The head of our filter press spreads compressed air over 96 wells. Please design its chamber, which sits between a flat 6 mm lid and a nozzle plate, both 144 x 100 mm.

From the centre of the nozzle plate's top face: 96 tubes of 1.6 mm diameter stand 2 mm up, 12 x 8 at 9 mm pitch, and all need air. A rubber ring 2 mm thick and 2.5 mm wide seals the joint along a 114 x 76 mm line with 11 mm corners; squeeze it by a fifth. Six M4 screws pass upwards into the lid at 0 and 66 mm left and right, 44 mm front and back.

Air at up to 4.15 bar arrives on the right, 10 mm forward of centre, through an elbow with a G1/8 thread 6 mm long. The elbow reaches out 25 mm, and an upright stands 106 mm from centre.

Before the air comes on, a 72 x 26 mm flange presses on the lid with 2,590 N. The annual quantity is 40.

Every tube has to open into one shared space, and the joint round it has to hold 4.15 bar. I mill the chamber from a block of 6061-T6 in two set-ups, drill the port in a jig and anodise it black. One solid piece leaves only this joint and the port to seal.

The cavity is 106 x 68 mm, just outside the field of tubes, and its 7 mm corners suit a 12 mm cutter. The seal's groove is 1.6 mm deep, which squeezes the 2 mm ring by a fifth. At 4 mm wide it gives the rubber room to spread. A 2 mm land separates it from the cavity.

The block is 20 mm high and the cavity 14 mm deep, which leaves a 6 mm roof. Under the flange this roof alone would see 2,590 N x 13.75 mm / 636 mm³ = 56 MPa, and the lid shares the load.

The G1/8 port enters the right end at mid-height. The wall there is 19 mm thick, so the 8 mm thread ends well before the cavity and a 5.5 mm bore carries on.

The part in OpenSCAD (millimetres):

```openscad
// Air chamber.

$fn = 96;

G18 = 9.73;  // G1/8 air ports
G18_PITCH = 0.907;
CLEAR_M4 = 4.5;
HEAD_L = 144;
HEAD_W = 100;
CHAMBER_T = 20;
HEAD_SCREWS = [for (x = [-66, 0, 66], y = [-44, 44]) [x, y]];
SEAL_TRACK = [114, 76];
SEAL_GROOVE = 1.6;
ELBOW_Y = -10;
eps = 0.01;

function core(d, pitch) = round((d - pitch) * 20) / 20;

// A hole down from z = 0, open at the top.
module drill(d, depth) {
    translate([0, 0, -depth])
        cylinder(d = d, h = depth + eps);
}

// A blind thread over its deeper core hole.
module tap(d, pitch, depth) {
    drill(d, depth);
    drill(core(d, pitch), depth + 3 * pitch);
}

module rounded(length, width, radius) {
    offset(r = radius)
        square([length - 2 * radius, width - 2 * radius], center = true);
}

module chamfered(length, width, height, corner) {
    linear_extrude(height)
        hull() {
            square([length - 2 * corner, width], center = true);
            square([length, width - 2 * corner], center = true);
        }
}

module seal_track(width) {
    difference() {
        rounded(SEAL_TRACK[0] + width, SEAL_TRACK[1] + width, 11 + width / 2);
        rounded(SEAL_TRACK[0] - width, SEAL_TRACK[1] - width, 11 - width / 2);
    }
}

difference() {
    chamfered(HEAD_L, HEAD_W, CHAMBER_T, 3);

    // Chamber and seal groove, open at the bottom
    translate([0, 0, -eps]) {
        linear_extrude(14 + eps) rounded(106, 68, 7);
        linear_extrude(SEAL_GROOVE + eps) seal_track(4);
    }

    for (p = HEAD_SCREWS)
        translate([p[0], p[1], CHAMBER_T])
            drill(CLEAR_M4, CHAMBER_T + eps);

    // Air port, through to the chamber
    translate([HEAD_L / 2, ELBOW_Y, CHAMBER_T / 2])
        rotate([0, 90, 0]) {
            tap(G18, G18_PITCH, 8);
            drill(5.5, 19 + eps);
        }
}
```
